This rod pulls a clamp bar down onto a boat battery; we need 60,000 a year. Heights are from the underside of the 4 mm ledge that holds the rod down.

The ledge has a 12.5 mm hole. Below it a sleeve, 17.5 mm wide and 14.5 mm deep toward the battery, runs 30 mm down to the deck, its centre 0.5 mm nearer the battery than the rod's axis. The rod enters from below, must not turn, and must stay up unloaded until a finger frees it.

The bar has 11.4 mm holes and is 7 mm thick there. Without a battery it should rest on the rod at about 148 mm. A 7/16-14 UNC knob bears on it at 181 to 206 mm with a battery in, and needs 13 mm of thread.

Pull is 200 N for years, 500 N from a strong hand. A glass-fibre core, 5 x 227 mm, lies on the axis from -4 mm up. Acid, salt water; no conductors.

The load lasts for years among acid, so the rod is glass-filled PP, injection moulded round the core. That leaves 3.5 mm of plastic in the 12 mm shank, where a solid one would sink.

The 17 x 14 mm head fits the sleeve one way round and cannot turn. It bears on about 100 mm² of ledge: 2 MPa at 200 N.

A tongue 18 mm long and 1.5 mm thick is slit out of the shank. Its 0.8 mm barb clicks over the ledge with 0.3 mm of play. The slit runs along the draw, so it needs no slide.

The shank ends in a shoulder that the bar's holes cannot pass. The thread starts just above it, so the knob can also hold the bar on an empty tray. The tip is at 228 mm, 22 mm above the highest knob seat. A thread this long would show a seam if moulded in halves, so it is cut on a lathe, with a centre hole in the tip.

CAD program (build123d, mm):

```python
"""Rod. z = 0 is the head's underside, 4 mm below the ledge's underside when the rod is up."""

from math import radians, tan
from build123d import *

root_r = 0.8
draft, core_draft = 1, 0.5
ledge_t = 4
play = 0.5
crest_d = 11
rod_l, shank_d, shank_l = 232, 12, 153
tip_chamfer = 1.2
tip_crown = 0.3
centre_d = 2  # centre hole in the tip, for cutting the thread
core_d, core_l = 5, 227  # the rod is too thick to mould solid, so it is moulded round a sanded glass-fibre core
head_w, head_h, neck_r = 17, 4, 0.4
head_in, head_out = 7.5, 6.5  # the head reaches further toward the battery, so it fits the sleeve one way round only
tongue_t, tongue_l, slit_w = 1.5, 18, 1.2  # a spring tongue in the shank clicks over the ledge and keeps the rod up
barb_w, barb_h, barb_land, barb_ramp, barb_play = 3, 0.8, 0.6, 4, 0.3
barb_z = head_h + ledge_t + barb_play


def slope(angle):
    return tan(radians(angle))


def level(shapes, z):
    return shapes.filter_by_position(Axis.Z, z - 0.01, z + 0.01)


def make_rod_core():
    with BuildPart() as core:
        Cylinder(core_d / 2, core_l, align=(Align.CENTER, Align.CENTER, Align.MIN))
    return core.part


def rod_blank():
    """Stands on its head, with the battery toward -y. The shank ends in a shoulder, on which the bar rests while the tray is empty."""
    r, shank_r = crest_d / 2, shank_d / 2
    with BuildPart() as rod:
        with BuildSketch(Plane.XZ, mode=Mode.PRIVATE) as head:
            Rectangle(head_w, 2 * head_h, align=(Align.CENTER, Align.MIN))
        for reach in (head_in, -head_out):
            extrude(head.sketch, amount=reach, taper=core_draft)
        split(bisect_by=Plane.XY.offset(head_h), keep=Keep.BOTTOM)  # the seat is flat
        fillet([edge for edge in rod.edges() if abs((edge % 0).Z) > 0.9 and abs(edge.center().Y) > shank_r], root_r)
        with BuildSketch(Plane.XZ):
            tip_z = rod_l - tip_crown
            with BuildLine():
                Polyline((0, head_h), (shank_r, head_h), (shank_r, shank_l), (r, shank_l + shank_r - r), (r, tip_z - tip_chamfer),
                         (r - tip_chamfer, tip_z), (0, rod_l), close=True)
            make_face()
        revolve(axis=Axis.Z)
        fillet(level(rod.faces(), head_h)[0].inner_wires().edges(), neck_r)
        with BuildSketch(Plane.XZ, mode=Mode.PRIVATE) as slit:
            with Locations((shank_r - tongue_t - slit_w / 2, barb_z + (tongue_l - slit_w) / 2)):
                SlotOverall(tongue_l + slit_w, slit_w, rotation=90)
            with Locations((shank_r - tongue_t - slit_w / 2, barb_z)):
                Rectangle(shank_r, slit_w, align=(Align.MIN, Align.MAX))
        with BuildSketch(Plane.XZ), Locations((shank_r, barb_z)):
            Polygon((-play, 0), (barb_h, 0), (barb_h, barb_land), (-play, barb_land + barb_ramp), align=None)
        extrude(amount=barb_w / 2, both=True, taper=draft)
        extrude(slit.sketch, amount=shank_r, both=True, taper=-core_draft, mode=Mode.SUBTRACT)
        add(make_rod_core(), mode=Mode.SUBTRACT)
    return rod.part


with BuildPart() as rod:
    add(rod_blank())
    with Locations((0, 0, rod_l)):
        Cone(0, centre_d, centre_d / slope(30), mode=Mode.SUBTRACT)

result = rod.part
```
